An unmanned airship's fins are braced by steel wires that end on the gas hull. This part spreads the pull of two wires, one from each neighbouring fin, into the hull's skin.

- The skin is 0.4 mm polyurethane-coated fabric, curved to a radius of 2.3 to 2.6 m at the anchor points. It is gas-tight and must not be pierced.
- Both wires end in one webbing loop. The loop's two feet lie flat, in line, and cover 129 by 50 mm, centred on the anchor point.
- Pull: up to 500 N from each wire, at 12 to 18° off the skin, from roughly opposite sides. Either wire may be slack.
- Outdoors in sun, rain and frost.
- 32 a year.

Each wire pulls almost along the skin, so with the other one slack the joint works mainly in shear and wants area. I choose a 200 mm disc of 1 mm coated fabric, bonded over its whole face. That gives 500 / 31,400 = 0.016 MPa in the glue. With both wires tight the patch is lifted by 2 × 500 × sin 18° = 310 N, or 0.010 MPa. A round edge has no corner where peeling can start. The loop's feet reach 69 mm from the centre at their corners, which leaves about 30 mm of plain patch outside them.

The loop is sewn to the patch alone, so no stitch goes through the gas skin. The disc is cut flat. It bends to either hull radius by hand, so one shape serves every anchor.

CAD program (CadQuery, mm):

```python
"""Wire patch."""

import math
import cadquery as cq

WIDEST = 12250  # the middle body is the same fore and aft of this station
HULL_R = 3260
MIDDLE_BODY = [(700, HULL_R), (2100, 3205), (3500, 3095), (4850, 2920), (6200, 2660)]  # from WIDEST, radius
AFTERBODY = [(190, 365), (1000, 865), (1750, 1240), (2700, 1655), (3760, 2040), (4900, 2390)]  # y, radius
FOREBODY = [(19000, 2495), (19500, 2315), (19950, 2110), (20350, 1900), (20700, 1685), (21050, 1420), (21380, 1100), (21670, 720), (21755, 560), (21845, 300)]
STATIONS = [*AFTERBODY, *[(WIDEST - d, r) for d, r in MIDDLE_BODY[::-1]], *[(WIDEST + d, r) for d, r in MIDDLE_BODY], *FOREBODY]
PATCH_Y, PATCH_D, PATCH_T = (4300, 5400), 200, 1  # anchors of the fins' wires


def cos(a):
    return math.cos(math.radians(a))


def tan(a):
    return math.tan(math.radians(a))


def bearing_of(a, b):
    return math.degrees(math.atan2(b[1] - a[1], b[0] - a[0]))


def ring_at(y):
    return sum(s[0] <= y for s in STATIONS) - 1


def slope(ring):
    return bearing_of(*STATIONS[ring:ring + 2])


def hull_radius(y):
    """The radius at y of the hull's outside."""
    ring = ring_at(y)
    return STATIONS[ring][1] + (y - STATIONS[ring][0]) * tan(slope(ring))


def make_wire_patch():
    # a round sheet rolled to lie on the hull's skin, which touches the origin
    radius = hull_radius(PATCH_Y[1]) / cos(slope(ring_at(PATCH_Y[1])))
    disc = cq.Workplane("XY").cylinder(20, PATCH_D / 2)
    return (
        cq.Workplane("XZ", origin=(0, 0, -radius))
        .circle(radius + PATCH_T)
        .circle(radius)
        .extrude(PATCH_D, both=True)
        .intersect(disc)
    )


result = make_wire_patch()
```
